- Covers a turning drive hub where it comes out of a robot's side wall. It turns with the hub and passes no torque.
- Datum: the outer end of the hub's neck, on the hub's axis.
- Neck: 15.5 mm across. Its 26 mm flange starts 9.9 mm behind the datum.
- Four M2.5 screws hold the flange, on a 22 mm circle. Their heads end 7.4 mm behind the datum, and a 2 mm key should reach them with the cover on.
- The wall's face lies 7.5 mm behind the datum, with a 27.6 mm hole to hide, whose peaked roof reaches 15.5 mm from the axis.
- A shaft with an 11.5 mm head plugs into the hub through the cover.
- A 16 mm joint turns with the hub, 2.5 mm in front of the datum. A steering fork passes 19.5 mm from the axis.
- Indoors; 20 a year.

With no torque to carry, this can be a plain PLA print, made on its outer face.

It is 35 mm across, which hides the 27.6 mm hole and stays 2 mm inside the fork's path. It is 9 mm long. A 15.7 mm bore slips over the neck and stops against a 2 mm front wall, so the outer face stands 0.5 mm short of the joint. The back stays 0.4 mm off the screw heads. The front opening is 12.5 mm, so the shaft's head passes.

Four holes line up with the hub's screws, 5 mm wide at the front and 2.9 mm at the back: the key goes through, and the heads stay behind. Two more holes on the same circle hold nothing.

One M3 x 8 cap screw in the rim, in a brass insert, presses on the neck and keeps the collar in place. Its head stands 1.25 mm out of the rim, which leaves 0.75 mm to the fork's path.

The model, in build123d:

```python
"""Collar."""

import math
from functools import cache
from build123d import *

LEAD = 0.4
PLAY = 0.2
M25_HOLE = 2.9
M3_HOLE = 3.4
M25_SINK = 5
M3_SINK = 6
BREAK = 0.5
INSERT_D, INSERT_L = 4, 5
HORN_PCD = 22
COLLAR_D, COLLAR_U, COLLAR_SCREW_U, COLLAR_SINK, COLLAR_R = 35, (-33.5, -24.5), -29.5, 6.5, 2
COLLAR_SCREW_L, COLLAR_FACE = 8, 2
DRIVE_HUB_D = 15.5
STUB_HEAD_D = 11.5
UP = (Align.CENTER, Align.CENTER, Align.MIN)
TURNS = {"x": (0, 90, 0), "y": (-90, 0, 0), "z": (0, 0, 0)}


def polar(r, angle):
    return r * math.cos(math.radians(angle)), r * math.sin(math.radians(angle))


def circle_of(pcd, count, start=0):
    return [polar(pcd / 2, start + 360 * k / count) for k in range(count)]


def both(x, *rest):
    """A spot and its twin on the other side."""
    return [(-x, *rest), (x, *rest)]


def on_axes(along, at, *spots, back=False):
    """Places at the station `at` on parallel axes through the spots; their z points along the axes, or back."""
    k = "xyz".index(along)
    return [Location((*s[:k], at, *s[k:]), TURNS[along]) * Rot(180 * back, 0, 0) for s in spots or [(0, 0)]]


def boss(d, start, end, *spots, along="z", mode=Mode.ADD):
    with Locations(*on_axes(along, (start + end) / 2, *spots)):
        Cylinder(d / 2, abs(end - start), mode=mode)


def bore(d, mouth, floor, *spots, along="z", lead=0):
    """Round holes from mouth to floor, with a lead-in chamfer."""
    boss(d, mouth, floor, *spots, along=along, mode=Mode.SUBTRACT)
    if lead:
        with Locations(*on_axes(along, mouth, *spots, back=floor < mouth)):
            Cone(d / 2 + lead, d / 2, lead, align=UP, mode=Mode.SUBTRACT)


def insert_holes(mouth, floor, *spots, along="z"):
    """Holes for heat-set inserts, with room for the screws' tips down to the floor."""
    bore(INSERT_D, mouth, mouth + math.copysign(INSERT_L, floor - mouth), *spots, along=along)
    bore(M3_HOLE, mouth, floor, *spots, along=along)


HORN_SCREWS = circle_of(HORN_PCD, 4, 45)


@cache
def make_collar():
    """Covers the drive hub and carries no torque. Its outer face lies on z = 0."""
    length, screw = COLLAR_U[1] - COLLAR_U[0], (0, COLLAR_SCREW_U - COLLAR_U[1])
    holes, seat = HORN_SCREWS + both(HORN_PCD / 2, 0), DRIVE_HUB_D / 2 + COLLAR_SCREW_L - BREAK
    with BuildPart() as collar:
        boss(COLLAR_D, -length, 0)
        fillet(collar.edges().group_by(Axis.Z)[-1], COLLAR_R)
        bore(DRIVE_HUB_D + PLAY, -length, -COLLAR_FACE, lead=LEAD)
        bore(STUB_HEAD_D + 1, 0, -length, lead=LEAD)
        bore(M25_HOLE, 0, -length, *holes)
        bore(M25_SINK, 0, -COLLAR_SINK, *holes)
        insert_holes(seat, 0, screw, along="y")
        bore(M3_SINK, COLLAR_D / 2, seat, screw, along="y")
    return collar.part


result = make_collar()
```
